Fingers must not reach the gears under a turntable that rises out of a vehicle's deck in public. Design the cover round them.

Datum: top of the fixed plate, on the ring's axis. The toothed ring is 256 mm across the tips, with teeth from 9 mm up. Inside 244 mm diameter its underside turns 5 mm above the plate. The pinion is 46 mm across at x −147, and its end cap reaches 32 mm up. The turntable turns overhead at 37 mm.

Two fixed flanges, 54 mm across and 7 mm high, stand at (−150, ±68). M4 threads are at (±89, ±89). The fixed inner ring, a switch 112 mm from the axis, and the gearmotor's screws 35 mm round the pinion's axis must stay clear. Only hand pressure acts on it. Drips fall on it. 300 a year.

This is a shallow tub that carries no load. Vacuum-formed ABS, 2.5 mm thick, suits 300 a year, since it needs one cheap tool and doesn't rust.

The wall has to pass between the teeth at 128 mm radius and the fixed flanges, which begin at 137.7 mm. At its foot it lies from 132.5 to 135 mm, so it clears the teeth by at least 4.5 mm and, at their top, the flanges by 2.3 mm. A nose 72 mm wide reaches out to 181.5 mm round the pinion. The walls open by 3° toward the rim, so the forming leaves its tool.

It is 34 mm high: 2 mm above the pinion's cap and 3 mm below the turntable, too narrow for a finger. The floor lies under the turning ring with 2.5 mm to spare. Its middle is routed out to 119 mm radius, and along the nose, for the inner ring, the switch and the motor's screws. Four 4.5 mm holes take the M4 screws.

The model, in CadQuery:

```python
"""Gear cover. Drawn upside down; it shuts in the teeth, which rise above the deck with the lift."""

from math import radians, sqrt, tan
import cadquery as cq

CLEAR = {3: 3.4, 4: 4.5, 5: 5.5, 6: 6.6, 8: 9}  # ISO 273, medium
ROUTED_R = 3.5  # corners of routed openings
GEAR_R, GEAR_NOSE, GEAR_H, GEAR_WALL, GEAR_DRAFT, GEAR_OPENING = 135, (181.5, 36), 34, 2.5, 3, 119  # cover round ring and pinion
GEAR_SCREWS = [(x, y) for x in (-89, 89) for y in (-89, 89)]


def gear_plan(radius, nose, half, corner, blend, z=0):
    """A circle round the ring with a nose round the pinion."""
    x = -sqrt((radius + blend) ** 2 - (half + blend) ** 2)  # centre of the blend
    k = radius / (radius + blend)
    tx, ty = k * x, k * (half + blend)  # where the blend meets the circle
    return (
        cq.Workplane("XY", origin=(0, 0, z))
        .moveTo(tx, ty)
        .threePointArc((radius, 0), (tx, -ty))
        .tangentArcPoint((x, -half), relative=False)
        .lineTo(corner - nose, -half)
        .tangentArcPoint((-nose, corner - half), relative=False)
        .lineTo(-nose, half - corner)
        .tangentArcPoint((corner - nose, half), relative=False)
        .lineTo(x, half)
        .tangentArcPoint((tx, ty), relative=False)
        .close()
    )


def gear_tub(inset, depth):
    """The gear cover as one solid with its faces moved in by inset; its floor is z = 0 and its rim lies below."""
    outs = [(z, z * tan(radians(GEAR_DRAFT)) - inset) for z in (inset, depth)]
    plans = [
        gear_plan(GEAR_R + out, GEAR_NOSE[0] + out, GEAR_NOSE[1] + out, 7 + out, 10 - out, -z).val()
        for z, out in outs
    ]
    tub = cq.Workplane(obj=cq.Solid.makeLoft(plans, True))
    return tub.faces(">Z").edges().fillet(4 - inset)


def gear_opening():
    """What is routed out of its floor, for the inner ring, the zero switch and the reducer's screws."""
    return gear_plan(GEAR_OPENING, GEAR_NOSE[0] - 4.5, GEAR_NOSE[1] - 5, ROUTED_R, 8)


outer, inner, opening = gear_tub(0, GEAR_H), gear_tub(GEAR_WALL, GEAR_H + 5), gear_opening()
screws = cq.Workplane("XY").pushPoints(GEAR_SCREWS).circle(CLEAR[4] / 2)
cover = (
    outer
    .cut(inner)
    .cut(opening.extrude(-(GEAR_WALL + 1)))
    .cut(screws.extrude(-(GEAR_WALL + 1)))
)

result = cover
```
